- Links the contact tip of a 500 A welding torch to its water-cooled head, and lets 25 l/min of gas out sideways.
- Datum: the head's flat front face; distances run forward.
- Head: M10 x 1 female, 10.5 mm deep, with a 7.4 mm bore behind it that brings the gas.
- Tip: M8 x 1.25 male with a 10 mm flat shoulder, to seat at 21 mm. It reaches back 10 mm.
- Liner: 4.6 mm, runs through from the rear and ends at 10 mm. It must be guided to the tip.
- Gas distributor: a loose ceramic ring that can float back 1 mm from its foremost place, where its front is at 16 mm. Bore 14.5 mm, with an inner rib of 13.3 mm from 6 to 10 mm. Its six 2 mm gas holes are at 3 mm, so the gas must come out behind the rib. It mustn't fall off when nozzle and tip are removed.
- Tightening: 4 N m here, 3 N m for the tip. Hot; 500 a year.

All the tip's current and most of its heat pass through this part, so it is a copper alloy, CuCrZr, turned, with a flat shoulder at each end.

The body is 13 mm in diameter and passes the distributor's rib. A 14.2 mm collar in front does not, so it holds the ceramic on. The collar stands 5 mm out of the ceramic, and there two flats take a 12 mm spanner.

Inside, a 5 mm guide centres the 4.6 mm liner behind the tip. Behind the guide the bore is 6 mm, and six radial 2 mm holes let the gas out: 19 mm², or about 22 m/s. Cones of 60 degrees lead a new liner in.

The neck between the rear shoulder and the M10 thread is the weakest place: 8.6 mm outside, 6 mm inside, 30 mm². At 4 N m the pull is about 2 kN (T/0.2d), or 67 MPa, so the relief has a round root.

The part in build123d (millimetres):

```python
"""Tip holder. z = 0 is its front face, 21 mm in front of the head's face; z runs back."""

import math
from build123d import *

LEAD_IN = 0.5
RELIEF_WIDTH = 2
FUNNEL = 60  # included angle of the cones that lead the liner in
TIP_THREAD = 8
TIP_TAP_DRILL = 6.8
HOLDER_D, HOLDER_BODY, HOLDER_LENGTH = 13, 21, 30
HOLDER_COLLAR_D, HOLDER_COLLAR = 14.2, 11  # keeps the gas distributor on when nozzle and tip are off
HOLDER_THREAD, HOLDER_RELIEF_D = 10, 8.6  # M10 x 1; the relief has a round root
HOLDER_TAP_DEPTH, HOLDER_DRILL_DEPTH = 12, 14
LINER_GUIDE_D, LINER_GUIDE_TO = 5, 16.8  # the liner passes through, up to the tip's funnel
GAS_BORE, HOLDER_MOUTH = 6, 7.6  # round the liner
HOLDER_FLATS, HOLDER_FLATS_TO = 12, 5  # for a 12 mm spanner
GAS_HOLES, GAS_HOLE_D, HOLDER_HOLES_AT = 6, 2, 18.7


def cone(large, small, angle=118):
    """Length of a drill's cone between two diameters."""
    return (large - small) / 2 / math.tan(math.radians(angle / 2))


HOLDER_OUTSIDE = [
    (HOLDER_COLLAR_D - 2 * LEAD_IN, 0), (HOLDER_COLLAR_D, LEAD_IN), (HOLDER_COLLAR_D, HOLDER_COLLAR), (HOLDER_D, HOLDER_COLLAR), (HOLDER_D, HOLDER_BODY),
    (HOLDER_THREAD, HOLDER_BODY), (HOLDER_THREAD, HOLDER_LENGTH - cone(HOLDER_THREAD, HOLDER_RELIEF_D, 90)), (HOLDER_RELIEF_D, HOLDER_LENGTH)]
HOLDER_INSIDE = [
    (TIP_THREAD, 0), (TIP_THREAD, HOLDER_TAP_DEPTH), (TIP_TAP_DRILL, HOLDER_TAP_DEPTH), (TIP_TAP_DRILL, HOLDER_DRILL_DEPTH),
    (LINER_GUIDE_D, HOLDER_DRILL_DEPTH + cone(TIP_TAP_DRILL, LINER_GUIDE_D, 140)), (LINER_GUIDE_D, LINER_GUIDE_TO),
    (GAS_BORE, LINER_GUIDE_TO + cone(GAS_BORE, LINER_GUIDE_D, FUNNEL)), (GAS_BORE, HOLDER_LENGTH - cone(HOLDER_MOUTH, GAS_BORE, FUNNEL)), (HOLDER_MOUTH, HOLDER_LENGTH)]


def half_section(profile):
    """The face between a profile and the z axis."""
    with BuildSketch(Plane.XZ) as section:
        with BuildLine():
            Polyline((0, profile[0][1]), *[(d / 2, z) for d, z in profile], (0, profile[-1][1]), close=True)
        make_face()
    return section.sketch


def radial(r, angle, z):
    """A plane that faces outward at a radius, an angle about z and a height."""
    way = Vector(1, 0, 0).rotate(Axis.Z, angle)
    return Plane(way * r + Vector(0, 0, z), x_dir=(0, 0, 1), z_dir=way)


with BuildPart() as holder:
    revolve(half_section(HOLDER_OUTSIDE), Axis.Z)
    revolve(half_section(HOLDER_INSIDE), Axis.Z, mode=Mode.SUBTRACT)
    with BuildSketch(Plane.XZ):
        with Locations((HOLDER_RELIEF_D / 2 + RELIEF_WIDTH, HOLDER_BODY + RELIEF_WIDTH / 2)):
            SlotOverall(2 * RELIEF_WIDTH, RELIEF_WIDTH)
    revolve(axis=Axis.Z, mode=Mode.SUBTRACT)
    with BuildSketch():
        with Locations((0, HOLDER_FLATS), (0, -HOLDER_FLATS)):
            Rectangle(HOLDER_COLLAR_D, HOLDER_FLATS)
    extrude(amount=HOLDER_FLATS_TO, mode=Mode.SUBTRACT)
    with Locations(*[radial(HOLDER_D / 2, k * 360 / GAS_HOLES, HOLDER_HOLES_AT) for k in range(GAS_HOLES)]):
        Hole(GAS_HOLE_D / 2, HOLDER_D / 2 - GAS_HOLE_D)

result = holder.part
```
